On a rover's swinging arm, a pH electrode lies in a cradle with a rod along each side, over which the lashings pass. Each rod is held by two of these blocks.
- Datum: the axis of a pin that fixes the block to a cradle beam. The pin is 4.8 mm across, with a 5.8 mm collar sunk 0.7 mm into one face and a 5.6 mm lip hooking 7.0 mm from that face.
- The rod is a cross-shaped axle, 4.8 mm over 1.8 mm ribs. It runs at right angles to the pin, 8 mm above its axis and in the middle of the block's thickness. It must not turn or slide.
- The blocks of a rod are 40 mm apart. At the rear one, a beam end stands 4.3 mm from the pin's axis, along the rod.
- If the arm stalls with the electrode's tip caught, the lashings load a block with about 7 N.
- 40,000 a year are needed.

The block joins two holes at right angles, 8 mm apart. It is moulded in ABS, whose slight give suits both the snap pin and the gripped rod. The mould opens along the pin, and two slides meet in the rod's hole.

Round the pin it is a beam's end, 7.4 mm wide and 7.8 mm thick, with a 4.9 mm hole counterbored 6.0 × 0.8 mm on both faces. The lip and collar then fit from either side. Round the rod is a cylinder 7.4 mm across and 7.8 mm long. It reaches 3.9 mm from the pin's axis, so 0.4 mm stays free beside the beam end.

The cross hole is 0.08 mm tighter than the rod, with lead-ins at both mouths. A single pin would let a block swing, but the rod keys both blocks of a side to each other. About 3.2 mm of solid plastic is left between the two holes.

CAD program (build123d, mm):

```python
"""Cross block."""

import math
from functools import cache
from build123d import *

M = 8  # hole pitch
BEAM_W, BEAM_T = 7.4, 7.8
HOLE, SINK, SINK_DEPTH = 4.9, 6.0, 0.8  # pin hole and its counterbores
AXLE_D, AXLE_RIB, AXLE_GRIP = 4.8, 1.8, 0.08  # a cross hole is this much tighter than the axle
DRAFT = 0.75
SLOPE = math.tan(math.radians(DRAFT))


def outline(corners, radius=0.0):
    """A polygon with rounded corners; a third number is that corner's own radius."""
    with BuildSketch() as sketch:
        points = [c[:2] for c in corners]
        turn = sum(a[0] * b[1] - a[1] * b[0] for a, b in zip(points, points[1:] + points[:1]))
        Polygon(*(points if turn > 0 else points[::-1]), align=None)
        for corner in corners:
            if r := corner[2] if len(corner) > 2 else radius:
                fillet(sketch.vertices().sort_by_distance((*corner[:2], 0))[0], r)
    return sketch.sketch


def prism(sketch, z0, z1, draft=DRAFT, plane=Plane.XY):
    """The sketch drawn from z0 to z1 over its plane, narrowing on the way by the mould's draft."""
    with BuildPart() as solid:
        for face in sketch.faces():
            face = Plane.XY.offset(z0) * face
            if (face.normal_at().Z > 0) != (z1 > z0):
                face = -face
            extrude(face, abs(z1 - z0), taper=draft)
    return plane * solid.part


def slab(sketch, thickness, plane=Plane.XY):
    """The sketch drawn to both sides of a parting line, with draft each way."""
    return prism(sketch, 0, thickness / 2, plane=plane) + prism(sketch, 0, -thickness / 2, plane=plane)


def turned(profile, plane=Plane.XY):
    """A body of revolution from its (radius, height) profile."""
    with BuildPart() as solid:
        revolve(Plane.XZ * outline(profile), Axis.Z)
    return plane * solid.part


def cross(span, rib):
    with BuildSketch() as sketch:
        Rectangle(2 * span, rib)
        Rectangle(rib, 2 * span)
        Circle(span / 2, mode=Mode.INTERSECT)
    return sketch.sketch


@cache
def pin_hole(length=BEAM_T):
    """Cutter for a pin hole with both counterbores."""
    r, s, end = HOLE / 2, SINK / 2, length / 2
    half = [(r + (end - SINK_DEPTH) * SLOPE, end - SINK_DEPTH), (s, end - SINK_DEPTH), (s + SLOPE, end + 0.1), (0, end + 0.1)]
    return turned([*[(x, -z) for x, z in half[::-1]], (r, 0), *half])


@cache
def cross_hole(length=BEAM_T):
    """Cutter for a cross hole that grips an axle's ribs, with a lead-in at both mouths."""
    end, land, flare = length / 2, min(2.8, length / 2 - 0.8), 0.14
    with BuildPart() as cutter:
        extrude(cross(AXLE_D - AXLE_GRIP, AXLE_RIB + 0.02), land, both=True)
        mouth = cross(AXLE_D + 2 * flare, AXLE_RIB + 2 * flare)
        for way in (1, -1):
            add(prism(mouth, way * (end + 0.1), way * land, math.degrees(math.atan(0.8 * flare / (end + 0.1 - land)))))
    return cutter.part


def horseshoe(reach):
    """A beam's round end, cut square at reach along x."""
    with BuildSketch() as sketch:
        Circle(BEAM_W / 2)
        Rectangle(reach, BEAM_W, align=(Align.MIN, Align.CENTER))
    return sketch.sketch


@cache
def make_cross_block():
    """A pin hole along z through the origin, and one hole pitch above it (up is +y) a cross hole along x."""
    with BuildPart() as part:
        add(slab(Rot(0, 0, 90) * horseshoe(M), BEAM_T))
        with Locations(Location((0, M, 0), (0, 90, 0))):
            Cylinder(BEAM_W / 2, BEAM_T)
            add(cross_hole(), mode=Mode.SUBTRACT)
        add(pin_hole(), mode=Mode.SUBTRACT)
    return part.part


result = make_cross_block()
```
